Each rotor of our toy drone is geared down 6 : 1 from a small brushed motor. Design the gear on the motor's shaft.

Datum: the motor's front face, on its axis. The shaft is 1.0 mm across, plain, and ends 5.0 from the face. A boss on the motor takes the first 0.5. The gear is fitted before the motor goes into its seat, and must pass a hole 4.1 across.

It drives a plastic crown wheel of 54 teeth, module 0.3, pressure angle 20°. The wheel's axis crosses the motor's at right angles, 12.4 from the face, and its teeth lie between radii 8.0 and 9.1.

The motor gives 2 mN m rated and 3.9 at its current limit, and turns at 35,400 rpm at full throttle. There is no lubrication service. 400,000 a year.

54 / 6 gives 9 teeth. At that count a standard tooth is badly undercut, so I shift the profile outward by 0.25 module. This lessens the undercut and raises the root diameter from 1.95 to 2.10 mm. The tip diameter is 3.45 mm and passes the 4.1 mm hole.

The wheel's teeth lie 3.3 to 4.4 mm from the motor's face. A gear 3.2 mm long, set 1.7 mm from the face, covers them with some to spare and still ends on the shaft.

The bore is 0.985 mm, a press fit on the 1.0 mm shaft. Only 0.56 mm of wall is left under the teeth. Plastic that thin would relax and slip, so the gear is brass, which also cuts quickly: turned from bar, reamed to size and hobbed. At the current limit the tooth force is 3.9 / 1.35 = 2.9 N.

The model, in FreeCAD:

```python
"""Pinion. z = 0 is its end nearest the motor, 1.7 from the motor's front face, and z runs toward the shaft's tip."""

import math
import FreeCAD as App
import Part
from FreeCAD import Vector

MODULE = 0.3
PINION_TEETH = 9
PRESSURE = 20
PINION_SHIFT = 0.25
PINION_W = 3.2
PINION_BORE = 0.985


def pinion_half_angle(radius):
    """Half the angle that a tooth of the pinion takes at this radius."""
    involute = lambda a: math.tan(a) - a
    pitch_r, pressure = MODULE * PINION_TEETH / 2, math.radians(PRESSURE)
    at_pitch = MODULE * (math.pi / 4 + PINION_SHIFT * math.tan(pressure)) / pitch_r
    return at_pitch + involute(pressure) - involute(math.acos(min(pitch_r * math.cos(pressure) / radius, 1)))


def pinion_radii():
    """Root, base circle and tip."""
    half = PINION_TEETH / 2
    return MODULE * (half - 1.25 + PINION_SHIFT), MODULE * half * math.cos(math.radians(PRESSURE)), MODULE * (half + 1 + PINION_SHIFT)


def polar(radius, angle):
    return Vector(radius * math.cos(angle), radius * math.sin(angle), 0)


root, base, tip = pinion_radii()
radii = (base, (base + tip) / 2, tip)
flank = [polar(r, pinion_half_angle(r)) for r in radii]
mirrored = [polar(r, -pinion_half_angle(r)) for r in radii]
foot_angle = pinion_half_angle(base)
pitch_angle = 2 * math.pi / PINION_TEETH
foot = polar(root, foot_angle)

# One tooth and the root arc that leads to the next
tooth = [
    Part.LineSegment(polar(root, -foot_angle), mirrored[0]).toShape(),
    Part.Arc(*mirrored).toShape(),
    Part.LineSegment(mirrored[2], flank[2]).toShape(),
    Part.Arc(flank[2], flank[1], flank[0]).toShape(),
    Part.LineSegment(flank[0], foot).toShape(),
    Part.Arc(foot, polar(root, pitch_angle / 2), polar(root, pitch_angle - foot_angle)).toShape(),
]
outline = [
    edge.rotated(Vector(0, 0, 0), Vector(0, 0, 1), i * 360 / PINION_TEETH)
    for i in range(PINION_TEETH)
    for edge in tooth
]
pinion = Part.Face(Part.Wire(outline)).extrude(Vector(0, 0, PINION_W))
pinion = pinion.cut(Part.makeCylinder(PINION_BORE / 2, PINION_W))

result = pinion
Part.show(result)
```
